Each time the machine starts, its rotary axis must find its zero. It does so when something on the shaft passes through a forked optical switch. That something is your part.

It turns with a coupling whose rear face has two M3 threads, 22 apart across the axis. The shaft there is 10 mm. The switch is fixed to a plate behind the coupling. Its slot is 4 wide along the shaft, from 2.5 behind to 1.5 ahead of the coupling's rear face. Measured from the axis, the switch starts at 25 and its slot's floor is at 33. The plate is 8 behind the coupling's face, so there is room for low screw heads.

It runs at up to 120 rpm with no load, in a room where glue may drip. 200 a year.

A thin disc with one tab is all the switch needs. It is laser-cut from 1 mm stainless 304, which is opaque, stays flat and needs no coating that could flake in front of the optics.

Screwed to the coupling's rear face, the sheet runs in the middle of the slot with 1.5 mm on each side. The tab is 6 mm wide and ends 31 mm from the axis, so it dips 6 mm into the slot and stays 2 mm off its floor. The disc itself has a radius of 15 mm and passes 10 mm inside the switch.

The 10.5 mm bore clears the shaft, so the two M3 screws alone hold the flag. The corners of the tab are rounded to 1 mm, as fingers come near when the coupling is tightened.

The part in FreeCAD (millimetres):

```python
"""Flag."""

import FreeCAD as App
import Part
from FreeCAD import Vector

CLEAR = {3: 3.4, 4: 4.5, 5: 5.5, 6: 6.6, 8: 9}
R_NOSE_D = 10
FLAG_T = 1
FLAG_PITCH = 22


def about(middle, pitch):
    return (middle - pitch / 2, middle + pitch / 2)


blank = Part.makeCylinder(15, FLAG_T)
blank = blank.fuse(Part.makeBox(31, 6, FLAG_T, Vector(0, -3, 0))).removeSplitter()
corners = [e for e in blank.Edges
           if e.BoundBox.ZLength > FLAG_T / 2 and abs(e.CenterOfMass.y) > 1]
blank = blank.makeFillet(1, corners)

holes = [Part.makeCylinder(R_NOSE_D / 2 + 0.25, FLAG_T)]
for x in about(0, FLAG_PITCH):
    holes.append(Part.makeCylinder(CLEAR[3] / 2, FLAG_T, Vector(x, 0, 0)))

result = blank.cut(holes)
Part.show(result)
```
